If somebody knocks open the clamp on our drone's quick release, this part must still hold the plug. A finger frees it.

Zero is the plug's axis on the base plate, z up toward the plug. The plug's stud comes down from above and is 16 mm across. It has a groove 11 mm across from z = 6.5 to 9.8, and below that a head that tapers to 10 mm at its tip. The stud should push your part aside on its way in.

The part slides along x in a pocket 21.2 mm wide and 9.7 mm high, from x = −12.9 to 14. From there a way 11.2 mm wide leads out through the body, whose face is at x = 24. A spring pushes it toward +x. It must hold 178 N, the loaded aircraft lifted by its handle, in the wet and with some grit. 400 a year.

A flat slide with an eye round the stud does both jobs. It is 21 mm wide and 9.5 mm high, with 0.2 mm of play in width and in height. I mill it from 7075 bar for hard, thin edges.

The eye is 16.8 mm across and lies 2.9 mm off the stud's axis at rest. Its upper 2.8 mm form a lip that reaches to 5.5 mm from the axis, the bottom of the groove, and so catches the stud by 2.5 mm. Below the lip the eye is lengthened by 2.9 mm, so the stud's head has room at rest and pressed. Pressing the button by 2.9 mm centres the eye and clears the stud by 0.4 mm. The head's 10 mm tip enters inside the lip and wedges it back.

The lip's thickness decides whether the catch snaps in. When the slide lies on the base plate, the underside of a 3 mm lip would be at z = 6.5, level with the groove's lower edge: it would have no clearance, and might stay hung up on the stud's head. At 2.8 mm, with the lengthened eye 6.7 mm deep, the underside is at z = 6.7 and has 0.2 mm.

At 178 N the lip shears over about 16 × 2.8 mm: 4 MPa.

Shoulders at x = 14 stop the slide. The 11 mm button stands 4 mm out of the body, enough for a fingertip.

The model, in CadQuery:

```python
"""Release catch. Its lip lies in the stud's groove until the button is pressed."""

import cadquery as cq

CATCH_W = 21
CATCH_H = 9.5
CATCH_LIP = 2.8  # snaps in with 0.2 to spare when the slide lies on the base plate
CATCH_TRAVEL = 2.9
CATCH_EYE = 16.8
CATCH_BACK, CATCH_SHOULDER, BUTTON_W, BUTTON_END = -10, 14, 11, 28

wide, narrow, eye = CATCH_W / 2, BUTTON_W / 2, CATCH_EYE
inner_corners = cq.selectors.BoxSelector(
    (CATCH_SHOULDER - 0.1, -narrow - 0.1, 0), (CATCH_SHOULDER + 0.1, narrow + 0.1, CATCH_H)
)

catch = (
    cq.Workplane("XY")
    .polyline([
        (CATCH_BACK, -wide),
        (CATCH_SHOULDER, -wide),
        (CATCH_SHOULDER, -narrow),
        (BUTTON_END, -narrow),
        (BUTTON_END, narrow),
        (CATCH_SHOULDER, narrow),
        (CATCH_SHOULDER, wide),
        (CATCH_BACK, wide),
    ])
    .close()
    .extrude(CATCH_H)
    .edges("|Z and (>X or >Y or <Y)")
    .fillet(2.4)
    .edges("|Z")
    .edges(inner_corners)
    .fillet(1.6)
)

catch = catch.cut(
    cq.Workplane("XY").center(CATCH_TRAVEL, 0).circle(eye / 2).extrude(CATCH_H)
)
catch = catch.cut(
    cq.Workplane("XY")
    .center(CATCH_TRAVEL / 2, 0)
    .slot2D(CATCH_TRAVEL + eye, eye)
    .extrude(CATCH_H - CATCH_LIP)
)

result = catch
```
